Design the front wall of a carrier that lifts 600 x 400 x 300 mm totes. Zero is the middle of the rim it stands on, x forward, z up. The wall closes the space in front of an inner panel at x 323, and wraps round both sides back to x 320, where the tote's opening begins.

The panel has M6 clearance holes at y ±220, z 60 and 250. Totes slide out on the +y side only, centred in x, with their underside at z 14. A distance sensor, 76 mm square, sits at y 0, z 250 with its face at x 433. A station sensor looks out on the -y side from y -315, through two 10 mm lenses at x 291 and 305, z 14. Its lead, 4 mm thick, enters on the -y side at x 385, z 40. The shell above comes down to z 326, and the rim below runs out to y ±323. It only has to stand an occasional push by hand. We build 100 a year.

A wall that bends one way only needs no forming tool: I cut it from flat 3 mm ABS and bend it hot. In plan it is a U, from z 1 to z 318, which leaves 8 mm under the shell.

To the left and right the front stands at x 420. The middle steps forward 12 mm to a crest 230 mm wide. That stiffens the panel and brings it to within 1 mm of the sensor's face, which would otherwise stick out 13 mm. The sensor looks through a 79 mm square opening, 1.5 mm clear a side.

The lower corners of the tote's opening differ. On +y the radius is 10 mm and ends at z 13, just under the passing tote. On -y no tote passes, so it can be larger. A radius of 40 mm would cover 3.3 mm of the station sensor's 10 mm lens at x 305, so it is 20 mm, which clears the lens by 4.7 mm. The lead has a 9 mm hole. Four studs glued inside carry posts back to the panel, so no screw shows outside.

The part in CadQuery (millimetres):

```python
"""Front end cover."""

import math

import cadquery as cq

WINDOW_X, WINDOW_H, WINDOW_CORNER = 320, 318, 20  # the corner clears the station sensor's lens by 4.7
PASSAGE_CORNER = 10  # of the far window, which the tote passes with 20 to spare a side
END_X, END_Y, END_RIB = 420, 321, (12, 155, 115)  # rib: height, half width at its foot and its crest
END_WALL = 3
RANGER_Z, RANGER = 250, 76  # the distance sensor in the front wall


def end_cover(*window_corners):
    """The radii of the windows' lower corners, on the sides +y and -y."""
    rib, foot, crest = END_RIB
    x, y = END_X - END_WALL / 2, END_Y - END_WALL / 2
    half = [(WINDOW_X, y), (x, y), (x, foot), (x + rib, crest)]
    points = half + [(px, -py) for px, py in half[::-1]]
    path = cq.Wire.makePolygon([cq.Vector(px, py, 1) for px, py in points]).fillet(14.5)
    cover = (
        cq.Workplane("XY", origin=(0, 0, 1))
        .add(path)
        .toPending()
        .offset2D(END_WALL / 2)
        .extrude(WINDOW_H - 1)
        .cut(cq.Workplane("XY").box(WINDOW_X, 800, 800).translate((WINDOW_X / 2, 0, 0)))
    )
    for side, r in zip((1, -1), window_corners):
        bend = r * math.sqrt(0.5)
        corner = (
            cq.Workplane("XZ", origin=(0, side * END_Y, 0))
            .moveTo(WINDOW_X - r, 1)
            .lineTo(WINDOW_X, 1)
            .lineTo(WINDOW_X, r + 3)
            .threePointArc((WINDOW_X - r + bend, r + 3 - bend), (WINDOW_X - r, 3))
            .close()
            .extrude(side * END_WALL)
        )
        cover = cover.union(corner)
    return cover


ranger = (
    cq.Workplane("YZ", origin=(END_X, 0, RANGER_Z))
    .rect(RANGER + 3, RANGER + 3)
    .extrude(30)
    .edges("|X")
    .fillet(6)
)
lead = cq.Workplane("XZ", origin=(385, -END_Y, 40)).circle(9 / 2).extrude(-END_WALL)  # the station sensor's lead

result = end_cover(PASSAGE_CORNER, WINDOW_CORNER).cut(ranger).cut(lead)
```
